- The tilting link of a welding robot's wrist. Datum: where the tilt axis and the torch axis cross.
- Far side: a reducer's output face 34 mm out, 52 mm across, with six M4 threads on a 44 mm circle, three on each side of the torch axis at 30° steps, the middle ones square to it. A 4 mm pin locates it, 20 mm forward of the tilt axis.
- Near side: a trunnion with a 54 mm flange and a 22 mm pilot, on a face 53.5 mm out.
- Front: the torch bearing at 49 mm, with a 67 mm pilot and six M3 on a 74 mm circle.
- A short gear shaft parallel to the torch axis, 37.6 mm to the near side, in a 14 mm needle bearing and a 22 mm ball bearing. Its gear pair has 0.08 mm of backlash. A bevel pinion on the tilt axis drives the shaft through the trunnion. Behind the gear on the torch axis sits a 58 mm seal, 30 mm out.
- A 22 mm torch cable passes through and bows as the wrist tilts: keep 44 mm clear.
- 43 N m about the tilt axis, 20 N m about the torch axis. 400 a year.

The shape is a ring with two cheeks reaching back. Between the cheeks a 44 mm channel is open to the rear, so the cable can bow freely. At 400 a year this suits a sand casting round one core, in A356 heat-treated to T6 to keep weight off the end of the arm.

The far cheek is 8 mm thick at the reducer's screws. The near cheek is over 30 mm deep and houses the gear shaft.

The critical size is the 37.6 mm between shaft and torch axis. A backlash of 0.08 mm allows only 0.08 / (2 tan 20°) = 0.11 mm of centre error. The torch bearing's seat is therefore zeroed on a bore cut together with the shaft's seats.

The reducer's screws sit inside the channel, where no straight driver fits. Six holes through the near cheek line up with them and pass a 3 mm key. The same holes are tapped M5 and then hold the trunnion.

The heads of the reducer's screws are 4 mm high. Standing on the channel's side they would leave 40 mm, 4 mm short of the brief. The far cheek's inner face is therefore set back 4 mm under the heads, to 26 mm from the datum, so that they end level with the channel's side and 44 mm stays clear. The cable, centred, passes them 22 - 11 = 11 mm off. The face is milled from the rear to 16 mm forward of the tilt axis, which stops it short of the locating pin's hole. That leaves 34 - 26 = 8 mm of cheek there, and the screws are 14 mm long, with 6 mm in the reducer's threads.

The model, in build123d:

```python
"""Wrist body."""

import math
from functools import cache
from typing import NamedTuple
from build123d import *

J2_OUT, J2_HIGH = 170, 385
ARM_LENGTH = 610
J4_OFFSET = 163
FOREARM_LENGTH = 654
ARM_LEAN, FOREARM_RISE, WRIST_DROP = 10, 20, 51
GROUND = Location()
SIDE = Location(Plane.XZ)
SHOULDER = SIDE * Pos(J2_OUT, J2_HIGH)
ARM = SHOULDER * Rot(Z=90 + ARM_LEAN)
ARM_TOP = ARM * Pos(ARM_LENGTH, 0)
ELBOW = ARM_TOP * Rot(Z=FOREARM_RISE - 90 - ARM_LEAN)
FOREARM = ELBOW * Pos(0, J4_OFFSET)
FORK = FOREARM * Pos(FOREARM_LENGTH, 0)
WRIST = FORK * Rot(Z=-WRIST_DROP)
FRONT = Rot(Y=90)
REAR = Rot(Y=-90)
FAR = Rot(Y=180)
UNDER = Rot(X=180)
DRAFT, STOCK, LEAD = 1.5, 3, 0.6  # castings: draft, machining stock, lead-in of seats
PILOT_SLIP = 0.12  # what a wide seat that centres no sun gear is over a bought spigot
TIGHT = 0.005  # a bearing's ring on its seat, a side: k5 and N7
PITCH = {3: 0.5, 4: 0.7, 5: 0.8, 6: 1, 8: 1.25, 10: 1.5, 12: 1.75}
CLEARANCE = {3: 3.4, 4: 4.5, 5: 5.5, 6: 6.6, 8: 9, 10: 11, 12: 13.5}
COUNTERBORE = {3: 6.5, 4: 8, 5: 10, 6: 11, 8: 15, 10: 18}


class Screws(NamedTuple):
    """A set of screws: their heads bear on the plane `at`, and their threads begin `grip` under it."""
    name: str
    at: Location
    spots: list
    d: int
    length: int
    grip: float
    standard: str = "ISO4762"

    def places(self, piece=GROUND, below=0):
        return [piece.inverse() * self.at * Pos(x, y, -below) for x, y in self.spots]


class Dowels(NamedTuple):
    """Diamond pins that clock a reducer: the round half of each is pressed into the link under the plane `at`."""
    name: str
    at: Location
    spots: list
    d: int
    length: int

    def places(self, piece=GROUND):
        return [piece.inverse() * self.at * Pos(x, y) for x, y in self.spots]


class Cut(NamedTuple):
    """A machined face or seat: its floor is the plane `at`; `shape` is a diameter or an outline; a seat has a lead-in."""
    name: str
    at: Location
    shape: object
    depth: float
    lead: float = 0


class Cycloid(NamedTuple):
    """A two-stage cycloidal reducer with its own main bearings; heights count from the flange's seat toward the output."""
    flange: int
    thick: int
    spigot: int
    deep: int
    nose: int
    nose_end: int
    output: int
    face: int
    bore: int
    ratio: float
    rated: int
    peak: int
    grams: int


def polar(r, angle):
    return r * math.cos(math.radians(angle)), r * math.sin(math.radians(angle))


def circle_of(pcd, count, start=0):
    return [polar(pcd / 2, start + 360 * k / count) for k in range(count)]


def oblong(x0, y0, x1, y1, r):
    return [(x0 + r, y0 + r, r), (x1 - r, y0 + r, r), (x1 - r, y1 - r, r), (x0 + r, y1 - r, r)]


def zero_mark(name, at, angle, r0, r1, deep):
    """A groove 2 wide in the face `at`, which runs out from its axis."""
    return Cut(name, at * Rot(Z=angle) * Pos(Z=-deep), [(r0, 0, 1), (r1, 0, 1)], deep + 1)


J1_GEAR = Cycloid(222, 22, 182, 20, 190, 40, 176, 46, 62, 32.54, 490, 1225, 14600)
J2_GEAR = Cycloid(190, 22, 160, 20, 160, 48, 135, 56, 37, 121, 412, 1029, 9300)
J3_GEAR = Cycloid(145, 20, 120, 19, 124, 40, 105, 46, 32, 121, 167, 412, 4700)
DECK_TOP = 42
BASE_GEAR_SEAT = Cut("J1 reducer seat", Pos(Z=DECK_TOP), J1_GEAR.output + PILOT_SLIP, 4, LEAD)
EAR_NEAR = 28
J1_SEAT = DECK_TOP + J1_GEAR.face
J1_UNIT = Pos(Z=J1_SEAT) * UNDER
J2_UNIT = SHOULDER * Pos(Z=EAR_NEAR)
ARM_SEAT = EAR_NEAR + J2_GEAR.face
ARM_HUB = ARM_SEAT - 4
ARM_J2_SEAT = Cut("J2 output seat", ARM * Pos(Z=ARM_SEAT) * UNDER, J2_GEAR.output + PILOT_SLIP, ARM_SEAT - ARM_HUB, LEAD)
ARM_J3_SEAT = Cut("J3 output seat", ARM_TOP * Pos(Z=ARM_SEAT) * UNDER, J3_GEAR.output + PILOT_SLIP, ARM_SEAT - ARM_HUB, LEAD)
BARREL_NEAR = ARM_SEAT - J3_GEAR.face
J3_UNIT = ELBOW * Pos(Z=BARREL_NEAR)
HOUSING_FRONT = 238
J4_AXIS = FOREARM * FRONT  # z along the forearm, x toward the far side
J4_SEAT = 216
J4_FLANGE_D = 110
J4_OUTPUT_D = 78
J4_FACE = 241
ELBOW_J4_FLANGE_ROOM = Cut("J4 flange room", J4_AXIS * Pos(Z=J4_SEAT), J4_FLANGE_D + 1, HOUSING_FRONT - J4_SEAT)
ROOT_BACK = HOUSING_FRONT + 1
FOREARM_HALF = 68
J5_BODY_D = 58
J5_OUTPUT_D = 52
J5_FACE = -34
FAR_PRONG = FORK * Pos(Z=-FOREARM_HALF) * FAR
FOREARM_J4_SEAT = Cut("J4 output seat", FOREARM * Pos(J4_FACE, 0) * REAR, J4_OUTPUT_D, J4_FACE - ROOT_BACK, LEAD)
WRIST_R, WRIST_BACK, WRIST_FACE, WRIST_GAP, WRIST_BORE = 41, 26, 49, 22, 44  # 44 clear through J6
CHEEK_R, SHIM_T, TRUNNION_FOOT = 28, 0.5, 54
NEAR_CHEEK, FAR_CHEEK = [(0, 0, CHEEK_R + 1), (44, -12, 8), (44, 12, 8)], [(0, 0, CHEEK_R + 1), (36, -14, 8), (36, 14, 8)]
J6_AXIS = WRIST * FRONT  # z along the torch, x toward the far side
J6_MODULE = 0.8
J6_PINION_TEETH = 14
J6_WHEEL_TEETH = 80
J6_CENTRES = J6_MODULE * (J6_PINION_TEETH + J6_WHEEL_TEETH) / 2
LAY_AXIS = WRIST * Pos(Z=J6_CENTRES) * FRONT  # the short shaft; its origin is the apex of the bevel pair
NEEDLE_BEARING_OD = 14  # outside diameter, once pressed in
SMALL_BEARING = (8, 22, 7)
LAY_BEARING = 17
CLIP_GROOVE = (23, 1.1)
J6_GEAR_BACK, J6_GEAR_T, J6_SEAL, J6_SEAL_AT = 35.5, 11, (50, 58, 4), 30
LAY_SHOULDER, LAY_END, BEVEL_ROOM_END = LAY_BEARING + SMALL_BEARING[2], J6_GEAR_BACK + J6_GEAR_T, LAY_BEARING - 3
J6_BEARING_T = 12
J6_PILOT_D = 67
FLANGE_BACK = WRIST_FACE + J6_BEARING_T
FLANGE_FACE = 67.5
END_CAP_D = 26
TRUNNION_T = 4
TRUNNION_PILOT = 22
WRIST_FRONT = Cut("front face", J6_AXIS * Pos(Z=WRIST_FACE), 120, STOCK + 2)
WRIST_GEAR_ROOM = Cut("gear room", J6_AXIS * Pos(Z=J6_GEAR_BACK - 1), J6_PILOT_D, WRIST_FACE - J6_GEAR_BACK + 1, LEAD)
WRIST_SEAL_SEAT = Cut("seal seat", J6_AXIS * Pos(Z=J6_SEAL_AT), J6_SEAL[1], J6_GEAR_BACK - 1 - J6_SEAL_AT, 0.4)
WRIST_CABLE_WAY = Cut("cable way", J6_AXIS * Pos(Z=WRIST_BACK - STOCK - 1), WRIST_BORE + 2, 10)
WRIST_CHANNEL = Cut("cable channel", WRIST * Pos(WRIST_BACK, 0) * REAR, oblong(-WRIST_GAP, -52, WRIST_GAP, 52, 9), 60)
J5_SCREW_FACE = -WRIST_GAP - 4  # sunk by the height of the M4 heads, which end level with the channel's side
WRIST_SCREW_FACE = Cut("face under the J5 screws", WRIST * Pos(16, 0) * REAR, oblong(J5_SCREW_FACE, -52, 0, 52, 9), 50)  # it stops short of the dowel's hole
WRIST_CAP_SEAT = Cut("bevel room", LAY_AXIS * Pos(Z=BEVEL_ROOM_END) * UNDER, END_CAP_D, 46)
WRIST_LAY_SEAT = Cut("short shaft bearing seat", LAY_AXIS * Pos(Z=LAY_SHOULDER) * UNDER, SMALL_BEARING[1], LAY_SHOULDER - BEVEL_ROOM_END, 0.4)
WRIST_CLIP_GROOVE = Cut("circlip groove", LAY_AXIS * Pos(Z=LAY_BEARING) * UNDER, *CLIP_GROOVE)
WRIST_PINION_ROOM = Cut("needle bearing seat and pinion room", LAY_AXIS * Pos(Z=LAY_END + 0.5) * UNDER, NEEDLE_BEARING_OD - 4 * TIGHT, LAY_END + 0.5 - LAY_SHOULDER, 0.4)
WRIST_PINION_DRILL = Cut("room under the reamer", WRIST_PINION_ROOM.at * Pos(Z=-0.5), NEEDLE_BEARING_OD - 0.5, 1)
WRIST_NEAR_FACE = Cut("trunnion face", WRIST * Pos(Z=TRUNNION_FOOT - SHIM_T), oblong(-40, -40, 62, 40, 11), STOCK + 2)
WRIST_TRUNNION_SEAT = Cut("trunnion seat", WRIST * Pos(Z=J6_CENTRES), TRUNNION_PILOT, TRUNNION_FOOT - SHIM_T - J6_CENTRES, 0.4)
WRIST_FAR_FACE = Cut("J5 face", WRIST * Pos(Z=J5_FACE - 2) * FAR, J5_BODY_D + 4, 6)
WRIST_J5_SEAT = Cut("J5 output seat", WRIST * Pos(Z=J5_FACE) * FAR, J5_OUTPUT_D, 2, 0.4)
J5_OUTPUT = Screws("J5 output screw", WRIST * Pos(Z=J5_SCREW_FACE), [polar(22, a) for a in (60, 90, 120, 240, 270, 300)], 4, 14, J5_SCREW_FACE - J5_FACE)
TRUNNION_SCREWS = Screws("Trunnion screw", WRIST * Pos(Z=TRUNNION_FOOT + TRUNNION_T), J5_OUTPUT.spots, 5, 12, TRUNNION_T + SHIM_T, "ISO7380")  # their holes are the driver's way to the J5 output screws
J6_RING = Screws("J6 bearing screw", J6_AXIS * Pos(Z=FLANGE_BACK - 3.2), circle_of(74, 6, 30), 3, 16, J6_BEARING_T - 3.2)
J1_CARRIER_DOWEL = Dowels("J1 carrier dowel", BASE_GEAR_SEAT.at, [(68, 0)], 8, 16)
J1_CASE_DOWEL = Dowels("J1 case dowel", J1_UNIT, [(104, 0)], 8, 16)
J2_FLANGE_HOLES = Dowels("J2 case dowel", J2_UNIT, circle_of(175, 2, 25), 6, 16)  # the reducer is sold with two, and one stays empty
J2_CASE_DOWEL = J2_FLANGE_HOLES._replace(spots=J2_FLANGE_HOLES.spots[:1])
J2_OUTPUT_DOWEL = Dowels("J2 output dowel", ARM_J2_SEAT.at, [polar(52, 60)], 8, 16)
J3_CARRIER_DOWEL = Dowels("J3 carrier dowel", ARM_J3_SEAT.at, [(-36, 0)], 8, 16)
J3_CASE_DOWEL = Dowels("J3 case dowel", J3_UNIT, [(0, -66.5)], 6, 16)
J4_CASE_DOWEL = Dowels("J4 case dowel", ELBOW_J4_FLANGE_ROOM.at, [(49.5, 0)], 4, 10)
J4_OUTPUT_DOWEL = Dowels("J4 output dowel", FOREARM_J4_SEAT.at, [(31, 0)], 4, 10)
J5_CASE_DOWEL = Dowels("J5 case dowel", FAR_PRONG, [(32, 0)], 3, 8)
J5_OUTPUT_DOWEL = Dowels("J5 output dowel", WRIST_J5_SEAT.at, [(-20, 0)], 4, 10)
DOWELS = {"Base": [J1_CARRIER_DOWEL], "Turret": [J1_CASE_DOWEL, J2_CASE_DOWEL], "Upper arm": [J2_OUTPUT_DOWEL, J3_CARRIER_DOWEL], "Elbow housing": [J3_CASE_DOWEL, J4_CASE_DOWEL],
          "Forearm": [J4_OUTPUT_DOWEL, J5_CASE_DOWEL], "Wrist body": [J5_OUTPUT_DOWEL]}
WRIST_J5_MARK = zero_mark("J5 mark", WRIST_NEAR_FACE.at, 0, 34, 54, 1)
WRIST_J6_MARK, FLANGE_MARK = (zero_mark("J6 mark", J6_AXIS * Pos(Z=face), 60, WRIST_R - 1, WRIST_R + 3, 2.5) for face in (WRIST_FACE, FLANGE_FACE))


def tangents(circles, inset=0.0):
    """Round circles (x, y, r) anticlockwise, r < 0 for a hollow: for each, its radius and the normals where the outline comes and leaves."""
    normals = []
    for (x0, y0, r0), (x1, y1, r1) in zip(circles, [*circles[1:], circles[0]]):
        normals.append(math.atan2(y1 - y0, x1 - x0) - math.acos((r0 - r1) / math.hypot(x1 - x0, y1 - y0)))
    return [(x, y, r - inset, normals[k - 1], normals[k]) for k, (x, y, r) in enumerate(circles)]


def outline(circles, inset=0.0, z=0.0):
    """The face inside arcs and their tangents."""
    arcs = []
    for x, y, r, a, b in tangents(circles, inset):
        turn = (b - a) % math.tau - math.tau * (r < 0)
        arcs.append([Vector(x + r * math.cos(t), y + r * math.sin(t), z) for t in (a, a + turn / 2, b)])
    return Face(Wire([e for arc, following in zip(arcs, arcs[1:] + arcs[:1]) for e in (Edge.make_three_point_arc(*arc), Edge.make_line(arc[2], following[0]))]))


def slab(circles, z0, z1, edge=0.0, inset=0.0, draft=DRAFT, at=GROUND):
    """An outline drawn out from z0 to z1 with draft, its far edge rounded."""
    shrink = abs(z1 - z0) * math.tan(math.radians(draft))
    with BuildPart() as part:
        if draft:
            loft([outline(circles, inset, z0), outline(circles, inset + shrink, z1)], ruled=True)
        else:
            extrude(outline(circles, inset, z0), z1 - z0, dir=(0, 0, 1))
        if edge:
            fillet(part.faces().sort_by(Axis.Z)[-1 if z1 > z0 else 0].edges(), edge)
    return at * part.part.solid()


def boss(r, z0, z1, at=GROUND, draft=DRAFT):
    """A round boss from z0 to z1 that narrows by its draft."""
    plane = Plane((0, 0, z0), z_dir=(0, 0, 1 if z1 > z0 else -1))
    tip = r - abs(z1 - z0) * math.tan(math.radians(draft))
    return at * (Solid.make_cone(r, tip, abs(z1 - z0), plane) if draft else Solid.make_cylinder(r, abs(z1 - z0), plane))


def rod(d, z0, z1, at=GROUND):
    return boss(d / 2, z0, z1, at, 0)


def block(x0, y0, z0, x1, y1, z1, at=GROUND):
    return at * Solid.make_box(x1 - x0, y1 - y0, z1 - z0, Plane((x0, y0, z0)))


def turned(profile, at=GROUND):
    """A solid of revolution about z from its half section (r, z)."""
    return at * Solid.revolve(Face(Wire.make_polygon([(r, 0, z) for r, z in profile])), 360, Axis.Z)


def machine(piece, *cuts):
    """Cuts faces and seats into the part being built, which stands at `piece`."""
    for cut in cuts:
        at = piece.inverse() * cut.at
        if isinstance(cut.shape, list):
            add(slab(cut.shape, 0, cut.depth, draft=0, at=at), mode=Mode.SUBTRACT)
        else:
            r, mouth = cut.shape / 2, [(cut.shape / 2 + cut.lead, cut.depth)] if cut.lead else []
            add(turned([(0, 0), (r, 0), (r, cut.depth - cut.lead), *mouth, (0, cut.depth)], at), mode=Mode.SUBTRACT)


def tapped(d, depth, at, pitch=None):
    """A blind tapped hole: the thread at its major diameter, and the tap drill's run beyond it."""
    pitch = pitch or PITCH[d]
    core, end = round(d - pitch + 0.01, 1) / 2, depth + 2 * pitch
    return turned([(0, 0.5), (0, -end), (core, -end), (core, -depth), (d / 2, -depth), (d / 2, 0.5)], at)


def ream_drill(d):
    return round(d - (0.2 if d <= 13 else 0.5), 1)


def reamed(d, depth, at):
    """A blind H7 hole, and the drill's run and point beyond it."""
    core = ream_drill(d) / 2
    return turned([(0, 0.5), (0, -depth - 2 - 0.6 * core), (core, -depth - 2), (core, -depth - 1), (d / 2, -depth - 1), (d / 2, 0.5)], at)


def thread_depth(screws):
    return screws.length - screws.grip + 2 * PITCH[screws.d]


def tap(piece, *sets, through=0):
    """Tapped holes for these screws: blind, or through a wall of that thickness."""
    add([rod(s.d, -through, 0.5, at) if through else tapped(s.d, thread_depth(s), at) for s in sets for at in s.places(piece, s.grip)], mode=Mode.SUBTRACT)


def drill(piece, *sets, sink=0):
    """Clearance holes for these screws, counterbored `sink` above their heads' faces."""
    for s in sets:
        add([rod(CLEARANCE[s.d], -s.grip - 0.5, 0.5, at) for at in s.places(piece)], mode=Mode.SUBTRACT)
        if sink:
            add([rod(COUNTERBORE[s.d], 0, sink, at) for at in s.places(piece)], mode=Mode.SUBTRACT)


def ream(piece, *sets):
    """A link's holes for these dowels."""
    add([reamed(s.d, s.length / 2, at) for s in sets for at in s.places(piece)], mode=Mode.SUBTRACT)


@cache
def wrist_skin():
    with BuildPart() as skin:
        add(turned([(0, WRIST_BACK - 2), (33, WRIST_BACK - 2), (WRIST_R, WRIST_BACK + 10), (WRIST_R, WRIST_FACE + STOCK), (0, WRIST_FACE + STOCK)], FRONT))
        add(slab(NEAR_CHEEK, 0, TRUNNION_FOOT + 2))
        add(slab(FAR_CHEEK, 0, J5_FACE - 4))
    return skin.part


@cache
def wrist_room():
    with BuildPart() as room:
        add(block(-40, -50, STOCK - WRIST_GAP, WRIST_BACK - 2.5, 50, WRIST_GAP - STOCK))
        add(turned([(0, 0), (20, 0), (20, J6_GEAR_BACK + 2), (30.5, J6_GEAR_BACK + 2), (30.5, WRIST_FACE + 10), (0, WRIST_FACE + 10)], FRONT))
    return room.part


with BuildPart() as wrist:
    add(wrist_skin())
    add(wrist_room(), mode=Mode.SUBTRACT)
    machine(WRIST, WRIST_FRONT, WRIST_GEAR_ROOM, WRIST_SEAL_SEAT, WRIST_CABLE_WAY, WRIST_CHANNEL, WRIST_SCREW_FACE, WRIST_CAP_SEAT, WRIST_LAY_SEAT, WRIST_PINION_ROOM, WRIST_PINION_DRILL)
    machine(WRIST, WRIST_NEAR_FACE, WRIST_TRUNNION_SEAT, WRIST_FAR_FACE, WRIST_J5_SEAT, WRIST_CLIP_GROOVE, WRIST_J5_MARK, WRIST_J6_MARK)
    ream(WRIST, *DOWELS["Wrist body"])
    drill(WRIST, J5_OUTPUT)
    tap(WRIST, J6_RING)
    add([rod(CLEARANCE[4] - 0.3, WRIST_GAP - 1, TRUNNION_FOOT, Pos(*p)) for p in J5_OUTPUT.spots], mode=Mode.SUBTRACT)
    tap(WRIST, TRUNNION_SCREWS)

result = wrist.part
```
